A pool robot runs on brush rollers that are divided in the middle. This part carries the inner ends of one left and one right roller. 30,000 a year.

Datum: x from the robot's middle plane, y from its centre toward the rollers, z from the ground.

- Roller axis: y = 160.2, z = 47.5. The rollers' inner faces stand at x = ±2.5. Their bores are 16.25 mm at x = 0, narrow by 0.6° a side, and end at x = ±30.5.
- Chassis: end wall at y = 107.5 to 108 up to z = 50. Above that it curves out over the rollers with a radius of 50 mm, to y = 114 at z = 72.5. Two ribs on it leave a slot 3.3 mm wide at z = 66, where they run out into the curve, and 3.8 mm at z = 40.
- Chassis floor, z = 14 to 16.5: a recess 28.5 mm wide from y = 97, with pilots for 3.5 mm screws at x = ±9, y = 102.
- Load: 42.5 N upward from each roller, when the full robot is set down on this pair of rollers first.
- Runs in chlorinated water without grease.
- Must come out downward with both rollers.

The gap between the rollers is only 5 mm, so the support is a 3 mm plate in the middle plane, with 1 mm free on each side. A pin stands out 28 mm from each face. Acetal runs well in water, and moulding makes plate, pins and foot in one piece.

The pins start at 16 mm and taper with the bores. They are hollow, which keeps their walls between about 2 and 3 mm. With the whole 42.5 N at the tip, the root sees 42.5 × 28 / 330 mm³ = 3.6 MPa.

A foot 28 mm wide and 2.5 mm thick lies in the floor recess, with two screws from below. The load also tips the plate toward the chassis: 85 N × 52 mm. The plate's edge therefore follows the end wall with 0.1 mm of clearance and leans on it, so the screws do not take that moment alone. The slot between the ribs steadies it sideways. Chamfers of 0.8 mm at the pin tips help the rollers on.

The part in build123d (millimetres):

```python
"""Centre support. Unscrewed from below, it comes away with both of its rollers once the journals that hold their outer ends are drawn."""

import math
from build123d import *

def mirrored(half):
    """Corners (a, b, radius) of a whole outline from those of its right half, counter-clockwise."""
    return [*half, *[(-c[0], *c[1:]) for c in reversed(half) if c[0]]]


BOTH = (1, -1)
WALL, DRAFT, EASE = 2.5, 1.0, 0.6  # EASE: the draft of ribs, bosses and bores
CLEAR = 3.9
TAKE_UP = 0.4  # the roller axes at the robot's two ends stand this much more than 320 apart, to tension the belts that drive them
ROLLER_Y, ROLLER_D = 160 + TAKE_UP / 2, 95
ROLLER_Z = ROLLER_D / 2
FLOOR_Z = 14
CHASSIS_X = 163
CHASSIS = mirrored([(107.4, FLOOR_Z, 6), (108.5, 79, 50), (137, 94.2, 4), (138.6, 186)])
SUPPORT_FOOT, SUPPORT_SCREWS = mirrored([(0, 97), (14, 97.2, 3), (14, 113.8, 3), (0, 114)]), [(s * 9, 102) for s in BOTH]  # let into the floor, and screwed from below
SUPPORT_T, SUPPORT_PIN = 3, (16, 28)
CUT = Mode.SUBTRACT
PLAN, SIDE = Plane.XY, Plane.YZ  # sketches in (x, y) along z, and in (y, z) along x
FRONT = Plane.XZ  # sketches in (x, z) along -y
X = Vector(1, 0, 0)
Z = Vector(0, 0, 1)


def lean(height, draft=DRAFT):
    return abs(height) * math.tan(math.radians(draft))


def outline(corners, inset=0.0):
    """A wire of lines and arcs through counter-clockwise corners (a, b, radius), moved inward by inset."""
    spots, turns = [Vector(*c[:2]) for c in corners], []
    for k, corner in enumerate(corners):
        come, go = (spots[k] - spots[k - 1]).normalized(), (spots[(k + 1) % len(spots)] - spots[k]).normalized()
        angle = math.atan2(come.cross(go).Z, come.dot(go))
        spot = spots[k] + Z.cross(come + go) * (inset / (1 + come.dot(go)))
        radius = max(corner[2] - inset * math.copysign(1, angle), 0.2) if len(corner) > 2 and corner[2] else 0
        run = radius * math.tan(abs(angle) / 2)
        turns.append((spot - come * run, come, spot + go * run))
    edges = []
    for k, (start, way, end) in enumerate(turns):
        if (end - start).length > 1e-6:
            edges.append(Edge.make_tangent_arc(start, way, end))
        edges.append(Edge.make_line(end, turns[(k + 1) % len(turns)][0]))
    return Wire(edges)


def stack(levels, on=PLAN, smooth=False):
    """A loft through (height, corners, inset) levels."""
    return Solid.make_loft([on.offset(h) * outline(corners, inset) for h, corners, inset in levels], not smooth)


def prism(corners, start, end, draft=0.0, inset=0.0, on=PLAN):
    """An extrusion from start to end that narrows by its draft."""
    if draft:
        return stack([(start, corners, inset), (end, corners, inset + lean(end - start, draft))], on)
    return Solid.extrude(on.offset(start) * Face(outline(corners, inset)), on.z_dir * (end - start))


def post(at, way, d, length, draft=EASE):
    """A boss, or the pin that cores a hole: d across at its root, narrowing along way."""
    root = Plane(origin=at, z_dir=way)
    return Solid.make_cone(d / 2, d / 2 - lean(length, draft), length, root) if draft else Solid.make_cylinder(d / 2, length, root)


def bore(at, way, d, depth):
    return post(at, way, d, depth, 0)


def chassis_body(inset=0.0):
    return prism(CHASSIS, -CHASSIS_X, CHASSIS_X, inset=inset, on=SIDE)


def foot_roof():
    """The top of a centre support's foot falls to both sides, with its draft."""
    return prism(mirrored([(20, 0), (20, FLOOR_Z + WALL - lean(20, EASE)), (0, FLOOR_Z + WALL)]), -90, -120, on=FRONT)


d, length = SUPPORT_PIN
with BuildPart() as support:
    add(prism([(100, FLOOR_Z + 0.3), (116, FLOOR_Z + 0.3), (176, 31, 14), (176, 64, 14), (104, 74)], -SUPPORT_T / 2, SUPPORT_T / 2, on=SIDE))
    add([post((0, ROLLER_Y, ROLLER_Z), X * s, d, length + SUPPORT_T / 2) for s in BOTH])
    chamfer(support.edges().filter_by(lambda e: abs(e.center().X) > length), 0.8)
    add([post((s * (length + SUPPORT_T / 2), ROLLER_Y, ROLLER_Z), -X * s, d - 2 * WALL, length) for s in BOTH], mode=CUT)
    add(chassis_body(-0.1), mode=CUT)
    add(prism(SUPPORT_FOOT, FLOOR_Z, FLOOR_Z + WALL + 1) & foot_roof())
    add([bore((x, y, FLOOR_Z), Z, CLEAR, WALL) for x, y in SUPPORT_SCREWS], mode=CUT)

result = support.part
```
